The pivot nut of a pair of pruning shears stands in a round recess that would collect dirt and look unfinished. A coloured ring should fill it.

- The recess is 20.5 mm across and 2.4 mm deep.
- In its centre stands a metal boss, 9.4 mm across at the root and 1.4 mm high.
- An M6 nut, 10 mm across flats, is tightened onto the boss and reset by the owner from time to time.
- The ring must never take any of the nut's clamping force, because that would upset the blades' setting.
- It needs no fastener of its own and must not fall out.
- It sees water, sap and sunlight. 100,000 a year.

Since the ring may carry no load, I make it a loose captive part, injection moulded in PA6. Its floor is 1.2 mm thick under a nut that sits 1.4 mm above the recess, so 0.2 mm of float remains. Even swollen or crept nylon then has room before it meets the clamped joint.

The centre hole is 9.7 mm and clears the boss. The nut's corners reach 11.5 mm across, so they overhang the floor and keep the ring in.

Above the floor, a hexagon pocket 10.24 mm across flats surrounds the nut, and the ring turns with it during setting. Outside, the ring is 20 mm across and 2.4 mm high. It ends level with the tool's face, with a 0.6 mm rounding on the rim.

CAD program (CadQuery, mm):

```python
"""Collar. Trim round the nut's boss. It lies loose under the nut's corners and carries no load."""

import math

import cadquery as cq

NUT_AF = 10
COLLAR_D = 20
COLLAR_T = 2.4
COLLAR_FLOOR = 1.2
NUT_BOSS_D = 9.4

# Hexagonal pocket with corners on the X axis, opening upwards by 1 degree a side
pocket_af = NUT_AF + 2 * 0.12
pocket_top_af = pocket_af + 2 * COLLAR_T * math.tan(math.radians(1))

pocket = (
    cq.Workplane("XY", origin=(0, 0, COLLAR_FLOOR))
    .polygon(6, pocket_af / math.cos(math.pi / 6))
    .workplane(offset=COLLAR_T)
    .polygon(6, pocket_top_af / math.cos(math.pi / 6))
    .loft(ruled=True)
)

collar = (
    cq.Workplane("XY")
    .circle(COLLAR_D / 2)
    .extrude(COLLAR_T, taper=1)
    .faces(">Z")
    .edges()
    .fillet(0.6)
    .cut(pocket)
    .faces("<Z")
    .workplane(origin=(0, 0, 0))
    .hole(NUT_BOSS_D + 2 * 0.15)
)

result = collar
```
